A toy quadcopter stands on four of these, one under each motor. Each also cushions its motor and holds it up against the roof of its housing. Measure from the motor axis, with z from the floor and x toward the craft's middle, in millimetres.

- Surrounding cup: floor top at z 3.6, 0.9 thick, with a 4.1 hole; inside diameter 8.05 at the floor, 8.4 at z 10.
- Cup ribs at ±75° and 180°, up to 1.2 thick, from radius 2.5 outward.
- Motor: flat lower end, 7 across, at z 9.4. Its two 0.6 leads leave there and pass to a duct on the +x side, open from z 5.95 up.
- A hand on the craft puts 7.5 N on each foot.
- It must not fall out, scratch furniture or go in the wrong way round.
- 600,000 a year.

Cushion and foot lie on one line, so one TPE moulding does both jobs. The foot is 4 mm across with a 1.2 mm edge radius, and passes through the cup's hole. The cushion above is 7.9 mm across, too wide to follow it.

The cushion stands to z 10.0 when free. The motor's end at z 9.4 squeezes it by 0.6 mm, which keeps the motor up against its roof. It is hollow, with a wall about 1.1 mm thick at the top, so that it yields; the hollow also gives the leads room to turn.

A notch on the +x side, 2 mm wide at its bottom and flared at its mouth, lets the leads out to the duct. Three slots 1.4 mm wide clear the cup's ribs, and their uneven spacing puts the notch at the duct every time. Bore and notch taper by 3° so that the mould's core pulls out of the soft material.

CAD program (CadQuery, mm):

```python
"""Foot. The foot and the motor's cushion in one; the leads leave through the flared notch in its side."""

import math
import cadquery as cq

WALL = 0.75
DRAFT = 1
SHUT_DRAFT = 3  # for the bore and the notch, so that the mould's core pulls out of the soft material
MOTOR_L = 20
MOTOR_TOP = 29.4
MOTOR_BOTTOM = MOTOR_TOP - MOTOR_L
CUP_BOTTOM = 2.7
CUP_FLOOR = CUP_BOTTOM + 0.9
DUCT_BOTTOM = 5.2
FOOT_D, FOOT_EDGE_R, CUSHION_D, CUSHION_BORE = 4, 1.2, 7.9, 5.2
CUSHION_SQUEEZE = 0.6  # holds the motor up against the housing's roof
CUP_RIB_ANGLES, CUP_RIB_T = (75, -75, 180), 1  # uneven, so that the foot goes in one way only, its notch at the duct
LEDGE_R = 2.6


def turned(points):
    """A profile of (radius, z) revolved about z."""
    return cq.Workplane("XZ").polyline(points).close().revolve(360, (0, 0), (0, 1))


def post(d, z0, z1, draft=DRAFT):
    """A boss or core pin: d at its free end z1, wider toward its root z0."""
    root = d / 2 + abs(z1 - z0) * math.tan(math.radians(draft))
    return turned([(0, z0), (root, z0), (d / 2, z1), (0, z1)])


def rib(x0, x1, y0, y1, root, tip, draft=DRAFT):
    """A block with these sizes at its tip, wider toward its root."""
    length, width = x1 - x0, y1 - y0
    grow = 2 * abs(root - tip) * math.tan(math.radians(draft))
    return (
        cq.Workplane("XY", origin=((x0 + x1) / 2, (y0 + y1) / 2, tip))
        .rect(length, width)
        .workplane(offset=root - tip)
        .rect(length + grow, width + grow)
        .loft(ruled=True)
    )


top = MOTOR_BOTTOM + CUSHION_SQUEEZE
foot = (
    cq.Workplane("XY")
    .circle(FOOT_D / 2)
    .extrude(CUP_FLOOR)
    .faces("<Z")
    .edges()
    .fillet(FOOT_EDGE_R)
    .union(turned([(0, CUP_FLOOR), (CUSHION_D / 2 - 0.1, CUP_FLOOR), (CUSHION_D / 2, top), (0, top)]))
)

# hollow, with slots for the cup's ribs
notch = rib(0, CUSHION_D / 2 + 1, -1, 1, top, DUCT_BOTTOM + WALL, SHUT_DRAFT)
mouth = rib(1.5, CUSHION_D / 2 + 1, -0.8, 0.8, top, top - 2, 20)
foot = (
    foot.cut(post(CUSHION_BORE, top, CUP_FLOOR + 1.4, draft=SHUT_DRAFT))
    .cut(post(1.6, CUP_FLOOR + 1.4, 1.4))
    .cut(notch)
    .cut(mouth)
)
slot = (
    cq.Workplane("XY", origin=(LEDGE_R - 0.25, 0, CUP_FLOOR - 1))
    .box(CUSHION_D - LEDGE_R + 0.25, CUP_RIB_T + 0.4, top - CUP_FLOOR + 1, centered=(False, True, False))
)
for angle in CUP_RIB_ANGLES:
    foot = foot.cut(slot.rotate((0, 0, 0), (0, 0, 1), angle))

result = foot
```
